- Holds one end of the front cable roller on a portable reel, and one upright guide roller beside it.
- Datum: the front face of a frame post, y = 0, forward negative; z up from the floor. The post is 30 mm wide, with a slot nut M6 on its middle line at z 138.
- Front roller: turns on a steel pin whose 8.04 mm shank is to be pressed in at y -42, z 174, from the side that faces the roller. The roller's end may come within 13.7 mm of the post's middle plane, and the pin carries it from there to 42 mm.
- Guide roller: stands on a flat at z 183, on a shoulder screw at y -20 whose M6 thread is 11 mm long.
- Load with the cable hanging down in front: 420 N toward the post and 300 N down, at the pin.
- Left and right are needed, 80 a year in all.
- Rain and grit.

The load presses toward the post as well as down, and that keeps the block from tipping off forward. About the foot's lower edge at z 104, 420 N x 70 mm = 29 N m pushes the block onto the post, while 300 N x 42 mm = 13 N m tries to tip it off. Sideways the screws have to hold it: the 420 N act some 28 mm from the post's middle and the foot ends at 12 mm, so 420 N x 16 mm = 6.7 N m levers the far edge off the post. That takes 560 N, and each screw pulls with about 6 kN.

A single screw would not keep the block from turning, though. The pin carries the roller some 28 mm to the side of the post's middle line, so 300 N x 28 mm = 8.4 N m would turn the block about that screw. Only friction would resist, with about 6 kN x 0.15 x 9 mm = 8 N m when the M6 is well tightened. So the foot reaches down to z 104 and takes a second M6 screw at z 114. The post has a slot nut only at z 138: a second one, M6 too and 24 mm below it, is asked of the frame's designer. With 24 mm between the screws the turning puts 350 N on each, or 380 N with its half of the load down, against 900 N of grip.

The block is an L milled from 6061 plate: a foot 6 mm thick against the post and an arm 18 mm high that reaches out 54 mm. At the foot the arm bends down with 300 N x 36 mm = 11 N m, 8 MPa in a section of 24 x 18, and sideways with 420 N x 28 mm = 12 N m, another 7 MPa: only 15 MPa together.

At 24 mm wide it ends 12 mm from the post's middle, clear of the roller. The pin's hole goes right through and the profile is the same over the whole width, so one piece serves both sides. Both mouths of that hole have a 0.3 mm lead-in, because the pin goes in at one of them on the left of the reel and at the other on the right; with only one chamfered, half of the pins would be pressed in at a sharp edge. The M6 thread is 13 deep, and its drill still stops 1.5 mm short of the underside. An 8 mm radius joins arm and foot.

CAD program (build123d, mm):

```python
"""Roller block."""

import math
from build123d import *

UP = (0, 0, 1)
RIGHT = (0, -1, 0)
SIDES = (1, -1)
CUT = Mode.SUBTRACT


def tan(degrees):
    return math.tan(math.radians(degrees))


PITCH = {1.6: 0.35, 2: 0.4, 2.5: 0.45, 3: 0.5, 4: 0.7, 5: 0.8, 6: 1, 8: 1.25, 10: 1, 12: 1.5, 16: 1.5, 22: 1.5}
TAP_DRILL = {1.6: 1.25, 2: 1.6, 2.5: 2.05, 3: 2.5, 4: 3.3, 5: 4.2, 6: 5, 8: 6.8, 10: 9, 12: 10.5, 16: 14.5}
CLEAR = {1.6: 1.8, 2: 2.4, 2.5: 2.9, 3: 3.4, 4: 4.5, 5: 5.5, 6: 6.6, 8: 9}
PIVOT_THREAD = 6
PIVOT_THREAD_L = 11
PIVOT_TAP_L = PIVOT_THREAD_L + 2
ROLLER_AT = (-42, 174)
ROLLER_BLOCK, ROLLER_BLOCK_SCREW_Z = (24, 54, 18), (138, 114)  # two screws, so that the roller's load can't turn the block
SIDE_ROLLER_Y = -20


def at(point, way=UP, x=None):
    """A place whose z axis points along way."""
    return Location(Plane(origin=point, z_dir=way, x_dir=x))


def outline(corners):
    """A polygon; a third number rounds that corner."""
    with BuildSketch(mode=Mode.PRIVATE) as sketch:
        with BuildLine():
            Polyline(*[c[:2] for c in corners], close=True)
        make_face()
        for u, v, radius in [c for c in corners if len(c) > 2]:
            fillet(sketch.vertices().sort_by_distance((u, v, 0))[0], radius)
    return sketch.sketch


def pad(sketch, axis, start, end, mode=Mode.ADD):
    """Extrudes a sketch along "x" (it lies in y, z), "y" (in x, z) or "z" (in x, y)."""
    low, high = sorted((start, end))
    plane = {"x": Plane.YZ.offset(low), "y": Plane.XZ.offset(-high), "z": Plane.XY.offset(low)}[axis]
    extrude([plane * face for face in sketch.faces()], amount=high - low, dir=plane.z_dir, mode=mode)


def revolved(profile):
    """A solid of revolution about z from corners (diameter, z); a third number chamfers that corner."""
    corners, points = [Vector(c[0] / 2, 0, c[1]) for c in profile], []
    for k, (corner, given) in enumerate(zip(corners, profile)):
        beside = (corners[k - 1], corners[(k + 1) % len(corners)])
        points += [corner + (other - corner).normalized() * given[2] for other in beside] if len(given) > 2 and given[2] else [corner]
    return Solid.revolve(Face(Wire.make_polygon(points)), 360, Axis.Z)


def holes(points, way, *steps, lead=0, point=False):
    """Holes into a face that looks along way, in steps of (diameter, depth); lead chamfers the mouth, point leaves the drill's cone."""
    profile, top = [(0, 0)] + [(steps[0][0] + 2 * lead, 0)] * bool(lead), lead
    for d, depth in steps:
        profile, top = profile + [(d, -top), (d, -depth)], depth
    tool = revolved(profile + [(0, -top - point * steps[-1][0] / 2 / tan(59))])
    add([tool.moved(at(p, way)) for p in points], mode=CUT)


def tapped(points, way, size, depth, under=(), past=2):
    """Blind threads, drilled some pitches past their end; under: a counterbore above them."""
    holes(points, way, *under, (size, depth), (TAP_DRILL[size], depth + past * PITCH[size]), point=True)


width, reach, height = ROLLER_BLOCK
z, foot = ROLLER_AT[1], ROLLER_BLOCK_SCREW_Z[1] - 10
with BuildPart() as block:
    pad(outline([(0, foot), (0, z + height / 2 - 4), (-4, z + height / 2), (-reach, z + height / 2, 6), (-reach, z - height / 2, 6), (-6, z - height / 2, 8), (-6, foot, 2)]), "x", -width / 2, width / 2)
    for s in SIDES:  # right through, with a lead-in at both mouths: the pin goes in from either side
        holes([(s * width / 2, *ROLLER_AT)], (s, 0, 0), (8, width / 2), lead=0.3)
    holes([(0, -6, screw_z) for screw_z in ROLLER_BLOCK_SCREW_Z], RIGHT, (CLEAR[6], 6))
    tapped([(0, SIDE_ROLLER_Y, z + height / 2)], UP, PIVOT_THREAD, PIVOT_TAP_L)

result = block.part
```
